The lander's balloon gear should be built and tested on the bench, then fitted as one unit. Design its base; two a year. Positions are (outward, across) in mm from the lander's axis.

It lies flat on a shelf that reaches from 474 to 1,189 mm out, and M8 threads wait under the shelf at (540, 0) and (700, 0). It carries:

- the line reel, M6 at (790 ± 22, −62 ± 68);
- the balloon canister, 7 kg, M6 at (700 ± 80, 145);
- an arming plug, M6 at (540, −60);
- a radio antenna with a 60 mm foot, M6 at (1,030, −205).

All these threads are in the units and face down. A metal deck ends 885 mm out, 285 mm above the shelf; the reel's gear reaches to 250 mm above this part. The line can pull with 250 N.

Everything bolts on from below, yet the base must lie flat. All eight M6 holes are therefore countersunk on the underside, and 10 mm of plate takes those heads easily. It also leaves 25 mm between the reel's gear and the deck.

The main area, 325 × 480 mm, holds reel, canister and plug. The antenna must stand outside the deck's edge, so a 70 mm wide arm runs out to 1,065 mm under it alone. A full rectangle out to there would add metal that carries nothing. The shelf supports the arm along its length, so it needs no ribs.

Two M8 screws on the centreline hold the finished unit to the shelf, and they are reached from above. The plate is 6061-T6, laser cut with 20 mm corners, drilled and painted, with its edges broken for the hands that lift it.

The model, in CadQuery:

```python
"""Pallet."""

import cadquery as cq

BOTH = (1, -1)
CLEAR = {3: 3.4, 4: 4.5, 5: 5.5, 6: 6.6, 8: 9, 10: 11, 12: 13.5}

PALLET_SCREWS = (540, 700)
CHEEK_Y = 60
CHEEK_T = 16
CHEEK_SCREW = 22
WINCH_FEET = [(s * CHEEK_SCREW, t * (CHEEK_Y + CHEEK_T / 2)) for s in BOTH for t in BOTH]
PALLET_OUTLINE = [(510, -240), (1065, -240), (1065, -170), (835, -170), (835, 240), (510, 240)]  # its arm holds the antenna clear of the metal deck
PALLET_T = 10
REEL_AT, CANISTER_AT, ANTENNA_AT, ARM_PLUG_AT = (790, -62), (700, 145), (1030, -205), (540, -60)
CANISTER_SCREW = 80
SUNK_HOLES = [*[(REEL_AT[0] + x, REEL_AT[1] + y) for x, y in WINCH_FEET],
              *[(CANISTER_AT[0] + s * CANISTER_SCREW, CANISTER_AT[1]) for s in BOTH],
              ANTENNA_AT, ARM_PLUG_AT]


pallet = (
    cq.Workplane("XY")
    .polyline(PALLET_OUTLINE).close()
    .extrude(PALLET_T)
    .edges("|Z").fillet(20)
    .faces(">Z").workplane(origin=(0, 0, 0))
    .pushPoints([(a, 0) for a in PALLET_SCREWS])
    .hole(CLEAR[8])
    # clearance holes for ISO 10642 heads, from below, where the workplane's y runs along -Y
    .faces("<Z").workplane(origin=(0, 0, 0))
    .pushPoints([(x, -y) for x, y in SUNK_HOLES])
    .cskHole(CLEAR[6], 2.24 * 6, 90)
)

result = pallet
```
